A robot's wrist tilts between two arms of a fork. A gear holds one side; this part is the pivot on the other, and two motor leads pass through it.

From the wrist's flat side, outward:
- Wrist: a 38 mm bore, and four M4 threads on a 49 circle at 45°.
- Bearing in the fork: 60 bore, 78 outside, from 10 to 20 mm. It is fitted to the pivot first, and both then go in from outside.
- A cable drum is screwed to the outer end by two M4 screws on a 42 circle.
- Two leads with connectors 13 mm across go through side by side.
- Radial load up to 1,000 N, tilting 130° each way.
- 400 a year.

The pivot is a short, thick ring, so strength is no question; the fits are. C45 takes a good bearing seat and M4 threads. I turn spigot and bearing seat in one chucking, so that the pivot runs true to the wrist, and drill the rest on the mill.

A 38 mm spigot, 3 mm long, centres it in the wrist. The journal is 60.01 mm, a light press fit for the bearing's inner ring. It starts right at the wrist's side, so that the pivot stands on a broad face. A 66 mm flange outside keeps the bearing from sliding off.

The 28 mm bore passes both connectors side by side, 26 mm in all, and is chamfered at both ends to spare the leads. Four M4 screws go in from outside. Their heads sit in recesses 6.5 mm deep, below the outer face, so the cable drum can lie flat on it. Its two threads sit between them.

CAD program (CadQuery, mm):

```python
"""Trunnion. z runs outward along the tilt axis from the wrist's middle; the wrist's flat side is at z = 35."""

import math
import cadquery as cq

PILOT_PLAY = 0.04
SHAFT_GRIP = 0.01
LEAD = 0.5  # chamfer on spigots and at the mouths of seats
DRILL_POINT = 140
WAVE_5_OUTPUT = 38
BEARING_6812 = (60, 78, 10)
BEARING_FLOOR = 55
WRIST_FLAT = 35

TRUNNION_BORE, TRUNNION_END = 28, BEARING_FLOOR + 3.5

spigot = (WAVE_5_OUTPUT - PILOT_PLAY) / 2
seat = (BEARING_6812[0] + SHAFT_GRIP) / 2
collar = 66 / 2
bore = TRUNNION_BORE / 2
z0, z1 = WRIST_FLAT - 3, BEARING_FLOOR + 0.5

# (radius, height) corners
TRUNNION_PROFILE = [
    (spigot - LEAD, z0),
    (spigot, z0 + LEAD),
    (spigot, WRIST_FLAT),
    (seat - LEAD, WRIST_FLAT),
    (seat, WRIST_FLAT + LEAD),
    (seat, z1),
    (collar - LEAD, z1),
    (collar, z1 + LEAD),
    (collar, TRUNNION_END - LEAD),
    (collar - LEAD, TRUNNION_END),
    (bore + 2, TRUNNION_END),
    (bore, TRUNNION_END - 2),
    (bore, z0 + 1.5),
    (bore + 1.5, z0),
]

# M4 threads; the tap drill goes three pitches deeper
size, pitch, thread = 4, 0.7, 8
r = 3.3 / 2
deep = thread + 3 * pitch
tap = (
    cq.Workplane("XZ")
    .polyline([
        (0, -deep - r / math.tan(math.radians(DRILL_POINT / 2))),
        (r, -deep),
        (r, -thread),
        (size / 2, -thread),
        (size / 2, 0),
        (0, 0),
    ])
    .close()
    .revolve(360, (0, 0, 0), (0, 1, 0))
)
TRUNNION_TAPS = (
    cq.Workplane("XY", origin=(0, 0, TRUNNION_END))
    .pushPoints([(0, 42 / 2), (0, -42 / 2)])
    .eachpoint(lambda place: tap.val().moved(place), True)
)

# Clearance holes for M4 screws whose heads bear 17 above the wrist's flat
result = (
    cq.Workplane("XZ")
    .polyline(TRUNNION_PROFILE)
    .close()
    .revolve(360, (0, 0, 0), (0, 1, 0))
    .faces(">Z")
    .workplane(origin=(0, 0, 0))
    .polarArray(49 / 2, 45, 360, 4)
    .cboreHole(4.5, 8, TRUNNION_END - (WRIST_FLAT + 17))
    .cut(TRUNNION_TAPS)
)
```
